When the carer lets go of a wheelchair joystick, this part must bring the stick upright. It slides on the 7 mm shaft, and a spring presses it on the housing's top face. Heights are in mm above that face, on the stick's axis; the pivot is 10 below.

The face has a central opening whose rounded edge ends at radius 7.7 and may become dented. It is flat out to radius 9.5, then falls away on an 18 mm radius. The panel around it leaves a 33 mm hole. The spring is 11.8 across, of 0.7 wire, pushes with 5 to 5.8 N, and starts at 2.5. Its upper seat moves with the shaft and ends at 16.5. The shaft tilts 20° every way, and play at neutral should stay near half a degree. The stick's weight can pull with 10 N·mm. Greased, −25 to 50 °C, 5,000 a year.

A flat disc does the job: when the shaft tilts, the disc tips on its rim and climbs against the spring, and the spring flattens it again. At 21 mm across with a 1 mm rim radius, it tips at 9.5 mm from the axis. That gives 5 × 9.5 = 48 N·mm at neutral, nearly five times the pull of the stick's weight.

The underside is hollowed by 0.3 mm, so the disc stands on a ring from 8.5 to 9.5 mm radius. A dent at the opening's edge can't lift it.

A sleeve makes the bore nearly 12 mm long. With 0.1 mm of clearance on the shaft, play is about half a degree. The sleeve also guides the spring from inside. At full tilt the disc climbs 3.6 mm of the 4.5 mm free below the upper seat.

It is moulded in acetal, for low friction, and parted away from the sliding rim. The bore is then drilled and reamed to 7.1 mm.

The model, in OpenSCAD:

```openscad
// Centring disc.

$fn = 96;
eps = 0.01;

SHAFT_D = 7;

DISC_D = 21;
DISC_T = 2.5;
DISC_RIM = 1;
DISC_LAND = 1;
DISC_HOLLOW = 0.3;

SLEEVE_D = 10;
SLEEVE_H = 12;
SLEEVE_BORE = SHAFT_D + 0.1;  // reamed: 0.5 degrees of play at neutral

// Cone of radius r at z = 0 that narrows upwards; it starts eps below z = 0.
module tapered(r, h, taper) {
    translate([0, 0, -eps])
        cylinder(h = h + eps, r1 = r + eps * tan(taper), r2 = r - h * tan(taper));
}

// Disc with its lower edge rounded.
module rounded_disc() {
    rotate_extrude()
        hull() {
            square([DISC_D / 2 - DISC_RIM, DISC_T]);
            translate([0, DISC_RIM])
                square([DISC_D / 2, DISC_T - DISC_RIM]);
            translate([DISC_D / 2 - DISC_RIM, DISC_RIM])
                circle(r = DISC_RIM);
        }
}

module disc() {
    difference() {
        union() {
            rounded_disc();
            translate([0, 0, DISC_T])
                tapered(SLEEVE_D / 2, SLEEVE_H - DISC_T, taper = 1);
        }
        translate([0, 0, -eps])
            cylinder(h = SLEEVE_H + 2 * eps, d = SLEEVE_BORE);
        // it stands on a ring, clear of the edge of the housing's opening
        tapered(DISC_D / 2 - DISC_RIM - DISC_LAND, DISC_HOLLOW, taper = 30);
    }
}

disc();
```
